Each of the eight corners of a bench cabinet's frame shows a bare screw where an end rail meets a post, and needs closing. Take the cabinet's outer corner as datum, with x inwards from the side, y inwards from the end face and z inwards from the top or bottom. The post ends at z 15; the rail's full section begins at x 15, and another cover at y 29. On the post lies the rail's tongue, from x 3.5 inwards, z 11.5 to 15 and y 5.65 to 23.3, held by an M4 cap screw at x 9.3, y 14.5, whose head is 7 mm across and 4 high. Beside the tongue the post is hollow, from x 2.25 to at least 8. At the end face the rail reaches only to z 9; the end panel, from y 3 to 5.5, runs on into the corner as far as x 10.4 and z 4. The frame's long edges have an 8.5 mm chamfer that should run on. The piece carries no load, but must come off for service and go back on, indoors at 5 to 40 °C. Yearly need: 4,000.

At 4,000 a year a small mould pays, and ABS is springy enough for hooks moulded in one with the cap. The shell has 2 mm walls, carries on the 8.5 mm chamfer, and is open towards the post and the rail, which close it but for a slot beside the end panel, 1 mm wide and from z 9 to 15. It is too narrow for a finger, and the screw doesn't show through it.

Two arms, 4 mm wide and 1.2 thick, pass the tongue's edges and hook 0.7 mm under it, in the post's hollow. With about 10 mm of free length, snapping on strains them by 1.5 x 1.2 x 0.7 / 10² = 1.3%, which ABS bears repeatedly. The hooks' catching faces slope at 35°, so a firm pull frees the cap without a tool. Bending an arm takes 2,300 x 4 x 1.2³ x 0.7 / (4 x 10³) = 2.8 N; over that slope the two let go at about 17 N with a friction of 0.3, and at 38 N with 0.5. While the cover at y 29 is on, fingers find no two opposite faces to grip. But the rail can't come off before the lid or floor, which holds its ledge, nor these before the cover or foot at y 29, where their screws sit. With that off, the cap's two ends lie bare, 29 mm apart, for finger and thumb.

A tube inside slips over the screw's head with 0.2 mm of play all round at its mouth, and so centres the cap. Hooks and tube lie symmetrically about the cap's middle, so a single shape fits left and right corners, above and below.

The part in build123d (millimetres):

```python
"""Corner cap. x and z run inwards from the cabinet's outer corner; y = 0 is the cap's middle, 14.5 mm from the end face."""

import math
from build123d import *

FRAME, BEVEL = 15, 8.5  # posts and rails across; the chamfer along the cabinet's four long edges
RIM = 29
PLAY = 0.2
GROOVE_PLAY = 0.3
END_T, SKIN_T = 2.5, 2  # front and rear panels; the other four
END_SET = 3
SIDE_SET = 6
RAIL_W = 46
CROSS_PORT = (9.3, RIM / 2)
CROSS_TONGUE = (11.5, 3.5)
CAP_WALL, DRAFT, CORNER_R, ROOT_R = 2, 0.5, 0.6, 0.4
SOCKET_WALL, ARM_X, ARM_W, ARM_T, HOOK, HOOK_L, HOOK_RAMP = 1.1, 5.7, 4, 1.2, 0.7, 3.5, 35  # caps and covers snap on
CAP_HEADS = {3: (5.5, 3, 2.5), 4: (7, 4, 3), 5: (8.5, 5, 4), 6: (10, 6, 5)}
X, Y, Z = Vector(1, 0, 0), Vector(0, 1, 0), Vector(0, 0, 1)
CUT, SIDES = Mode.SUBTRACT, (-1, 1)


def outline(points, plane=Plane.XZ, rounded=()):
    with BuildSketch(plane) as sketch:
        with BuildLine():
            Polyline(*points, close=True)
        make_face()
        for point in rounded:
            fillet(sketch.vertices().sort_by_distance(point)[0], CORNER_R)
    return sketch.sketch


def stand(origin, z_dir, x_dir=None):
    return Plane(origin, x_dir=x_dir, z_dir=z_dir).location


def drafted(size, at, height, angle=DRAFT, radius=0):
    """A block that narrows downwards from its top, whose middle is given."""
    with BuildPart() as block:
        with BuildSketch() as top:
            Rectangle(*size)
            if radius:
                fillet(top.vertices(), radius)
        extrude(amount=height, taper=angle)
    return stand(at, -Z, X) * block.part


def inside_corners(part):
    """The sharp ones, which a moulding has rounded."""
    normals = {}
    for face in part.faces():
        for edge in face.edges():
            normals.setdefault(edge, []).append(face.normal_at(edge @ 0.5))
    return [edge for edge, (a, *others) in normals.items() for b in others if a.get_angle(b) > 30 and part.is_inside(edge @ 0.5 + (a - b) * 0.02)]


CROSS_GROOVE, SIDE_GROOVE = ((back - GROOVE_PLAY / 2, back + panel + GROOVE_PLAY / 2) for back, panel in ((END_SET, END_T), (SIDE_SET, SKIN_T)))
TONGUE_EDGE = RIM / 2 - CROSS_GROOVE[1]  # of the cross rail, from its screw


def corner_block(size, bevel):
    """The drafted outside of a moulded corner piece, with its chamfer."""
    with BuildPart() as block:
        add(drafted(size, (size[0] / 2, 0, FRAME), FRAME))
        extrude(outline([(0, 0), (bevel, 0), (0, bevel)]), RIM, both=True, mode=CUT)
    return block.part


def corner_room(bevel=BEVEL, angle=2 * DRAFT):
    """The section of the hollow behind a corner piece's three faces."""
    knee, slope = bevel + CAP_WALL * math.tan(math.radians(22.5)), math.tan(math.radians(angle))
    lean = (FRAME - knee) * slope / (1 - slope)
    bends = [(CAP_WALL + lean, knee - lean), (knee, CAP_WALL)]
    return outline([*bends, (RAIL_W, CAP_WALL), (RAIL_W, FRAME), (CAP_WALL, FRAME)], rounded=bends)


def head_socket(d, height):
    """A tube that centres a moulding on a screw's head."""
    radius = CAP_HEADS[d][0] / 2
    with BuildPart() as socket:
        revolve(outline([(radius, 0), (radius + SOCKET_WALL + 0.1, 0), (radius + SOCKET_WALL, height), (radius + PLAY, height)]), Axis.Z)
    return socket.part


def snap_arms(edges, gap, bevel):
    """Each passes an edge of a rail's tongue, and hooks under it in the post's hollow. Its ramp lets go when the piece is pulled or prised."""
    ramp, face, catch = math.tan(math.radians(HOOK_RAMP)), -PLAY, FRAME + PLAY
    crest, end = catch + HOOK * ramp, catch + HOOK_L
    with BuildPart() as arm:
        extrude(outline([(-gap, 1), (face, catch + face * ramp), (HOOK, crest), (HOOK, crest + HOOK), (face, end), (face + PLAY - ARM_T, end), (-gap - ARM_T, 1)]), ARM_W, both=True)
        with Locations(Rot(0, 180, 0)):
            add(drafted((RIM, ARM_W), (0, 0, 0), end), mode=Mode.INTERSECT)
    with BuildPart() as arms:
        with Locations(*edges):
            add(arm.part)
        extrude(outline([(0, 0), (bevel + 1, 0), (0, bevel + 1)]), RIM, both=True, mode=CUT)
    return arms.part


with BuildPart() as room:
    add(drafted((3 * FRAME, RIM - 2 * CAP_WALL), (0, 0, FRAME), FRAME))
    extrude(corner_room(), RIM, both=True, mode=Mode.INTERSECT)
    fillet([edge for edge in room.edges() if edge.center().Z < FRAME - 1 and edge.center().X < 1.4 * FRAME], CORNER_R)
    with Locations((CROSS_PORT[0], 0, 0)):
        add(head_socket(4, FRAME - CROSS_TONGUE[1] - PLAY), mode=CUT)
with BuildPart() as cap:
    add(corner_block((FRAME, RIM), BEVEL))
    add(room.part, mode=CUT)
    add(snap_arms([stand((ARM_X, s * TONGUE_EDGE, 0), Z, Y * -s) for s in SIDES], PLAY, BEVEL))
    fillet(inside_corners(cap.part), ROOT_R)

result = cap.part
```
